The upper half of an elevator's shell is wanted, 24 a year. The lower half meets it in the chord plane.

Datum: the hinge axis, x forward, y from the middle of the span.

- Length 1,156 mm.
- The inner frame is round about the hinge with a radius of 10.1 mm, and tapers flat to a point 87 mm behind it.
- The fixed tail's skin ends 5.1 mm ahead of the hinge; its inside is 10.7 mm above the axis there.
- Hinge lugs, 4.76 mm thick and 14 mm high, come in from ahead at y = -568.3, -3.6 and 562.3.
- A collar 6 mm wide at y = 569 has a set screw that is turned from above.
- The elevator moves ±25°.
- Air load about 1.2 kPa; sun and rain.

This is a long, light shell with a round nose, so it is vacuum formed from polycarbonate, trimmed, and painted outside. Parted in the chord plane, the half has no undercut and lifts off its mould.

The inside radius is 10.2 mm, which leaves 0.1 mm of glue over the frame. With a 1.2 mm wall the nose has a radius of 11.4 mm about the hinge. It passes about 0.5 mm under the fixed skin's edge, and the gap stays the same as the elevator turns.

Two slots, 8 mm wide, clear the first two lugs. They run back to 1 mm behind the hinge, so the lugs stay free at 25°. At the third lug the opening is 14 mm wide, and lets a key reach the collar's screw as well. Its corners are rounded to 3.2 mm for the trimming cutter.

The part in CadQuery (millimetres):

```python
"""Elevator skin."""

import math
import cadquery as cq

BUTT = 0.18  # glue line where two skins meet edge to edge
PLY = 6
PLATE = 4.76
TAIL_WALL = 1.2
STAB_NOSE = -3563
STAB_CHORD = 356
STAB_HALF = 20
ELEVATOR_X = -3832
ELEVATOR_END = 578
BUSH_FLANGE = 1
TRIM_R = 3.2
LUG_STEP = PLY / 2 + 0.3 + BUSH_FLANGE + PLATE / 2  # from a rib to its lug
COLLAR_WIDTH = 6


def sin(degrees):
    return math.sin(math.radians(degrees))


def cos(degrees):
    return math.cos(math.radians(degrees))


def thickness_form(s):
    """Half the thickness of a NACA four-digit section, as a share of its largest."""
    return 10 * (0.2969 * math.sqrt(s) - 0.126 * s - 0.3516 * s**2 + 0.2843 * s**3 - 0.1036 * s**4)


radius = STAB_HALF * thickness_form((STAB_NOSE - ELEVATOR_X) / STAB_CHORD)
chord = ELEVATOR_X - STAB_NOSE + STAB_CHORD
wedge = math.degrees(math.asin(radius / chord))


def body(grow=0, past=0):
    """A round nose about the pin, and two flat flanks."""
    r = radius + grow
    touch_x, touch_z = -r * sin(wedge), r * cos(wedge)
    tail_x, tail_z = -chord - grow * sin(wedge), grow * cos(wedge)
    profile = (
        cq.Workplane("XZ")
        .moveTo(tail_x, tail_z)
        .lineTo(touch_x, touch_z)
        .threePointArc((r, 0), (touch_x, -touch_z))
    )
    if grow > 0:
        profile = profile.lineTo(tail_x, -tail_z).threePointArc((-chord - grow, 0), (tail_x, tail_z))
    return profile.close().extrude(ELEVATOR_END + past, both=True)


def halfway(ends, thickness):
    """The station of a middle rib, or horn, that makes both guides equally long."""
    return (sum(ends) - COLLAR_WIDTH - PLY + thickness) / 2 - LUG_STEP


ELEVATOR_MIDDLE = halfway((-ELEVATOR_END, ELEVATOR_END), PLATE)

# Station of each hinge lug; the pin's collar lies between the last one and its rib
first = -ELEVATOR_END + PLY / 2 + LUG_STEP
middle = ELEVATOR_MIDDLE + LUG_STEP
last = ELEVATOR_END - PLY / 2 - COLLAR_WIDTH - LUG_STEP

# The room of the skin above the chord plane
upper_half = cq.Workplane("XY", origin=(0, 0, BUTT / 2)).box(400, 2000, 100, centered=(True, True, False))

lug_notches = (
    cq.Workplane("XY")
    .pushPoints([(24, first), (24, middle)])
    .slot2D(50, 8)
    .extrude(200, both=True)
)

# For the last lug and the key of the collar's screw
collar_notch = (
    cq.Workplane("XY", origin=(22, last + COLLAR_WIDTH / 2, 0))
    .box(54, 8 + COLLAR_WIDTH, 400)
    .edges("|Z")
    .fillet(TRIM_R)
)

result = (
    body(TAIL_WALL)
    .cut(body(past=5))
    .intersect(upper_half)
    .cut(lug_notches)
    .cut(collar_notch)
)
```
